Background: a light gantry's carriages run on a milled aluminium beam without any lubricant. Twelve of these parts, all alike, guide them.

Requirements, in mm from the beam's centreline and underside:
- The rail's outer edge is at 14, its top at 24 and its underside at 19.5. Below it is a groove whose side is at 11 and whose floor is at 15.
- The carriage's underside is at 27. It has M3 threads 12 apart, 20 out, and a shoulder, 2 tall, that faces inward at 24.5.
- Two opposite parts together: 0.08 to 0.11 of side play. Up and down: 0.16 in all.
- Load on one part: 150 N up or down when the lift stalls, 750 N sideways when a hand stops the far end of what the carriage carries.
- 200 mm/s, about 2 km of travel in all.

Acetal can run dry on aluminium over so short a life, and it also mills cleanly to a tight fit. The part is a 20 mm long block with one groove that wraps the rail's edge from above, beside and below, so it holds against lift as well as weight.

The groove's side stands at 14.05 mm, giving 0.1 mm across a pair, and there is 0.08 mm above and below the rail. These parts are cut last, to the finished rails and shoulders, because the play is smaller than the errors that would otherwise add up.

The lower lip reaches 2.8 mm under the rail and is 4.2 mm thick. At 150 N it bends with 6 × 150 × 1.45 / (20 × 4.22²) = 3.7 MPa, which is very little. It clears the groove's side and floor by 0.2 mm.

The outer face stands against the shoulder, which takes the side load. At 750 N it presses there with 750 / (20 × 2) = 19 MPa, and acetal yields at about 65 MPa. The rail pushes 4.25 mm lower than the shoulder holds, so the two screws, 4.5 mm in from the outer face, share 750 × 4.25 / 4.5 = 710 N against tilting, which M3 takes with ease. Two 3.4 mm holes let the screws clamp from below. Seat, holes and groove come from one set-up, so they stay true to each other.

CAD program (CadQuery, mm):

```python
"""Glider."""

import cadquery as cq

CLEARANCE = {2: 2.4, 3: 3.4, 4: 4.5, 5: 5.5}
BEAM_W = 28
BEAM_H = 24
RAIL_H = 4.5
WAIST_W, WAIST_H = 22, 15  # the grooves under the rails
CARRIAGE_UNDER = 27
GLIDER_L = 20
GLIDER_OUT = 24.5
GLIDER_V = 20
GLIDER_HOLES = (-6, 6)
GLIDER_PLAY = 0.08
GLIDER_SIDE_PLAY = 0.05  # keeps what the carriage carries square; the gliders are cut last, to the finished rails and shoulders, for 0.08 to 0.11 across a pair
GLIDER_IN, GLIDER_UNDER = WAIST_W / 2 + 0.2, WAIST_H + 0.2


def about(size):
    return -size / 2, size / 2


def block(x, y, z):
    return cq.Workplane("XY", origin=(x[0], y[0], z[0])).box(
        x[1] - x[0], y[1] - y[0], z[1] - z[0], centered=False
    )


glider = (
    block(about(GLIDER_L), (GLIDER_IN, GLIDER_OUT), (GLIDER_UNDER, CARRIAGE_UNDER))
    .cut(block(about(GLIDER_L), (0, BEAM_W / 2 + GLIDER_SIDE_PLAY), (BEAM_H - RAIL_H - GLIDER_PLAY, BEAM_H + GLIDER_PLAY)))
    .faces(">Z")
    .workplane(origin=(0, 0, CARRIAGE_UNDER))
    .pushPoints([(u, GLIDER_V) for u in GLIDER_HOLES])
    .hole(CLEARANCE[3])
)

result = glider
```
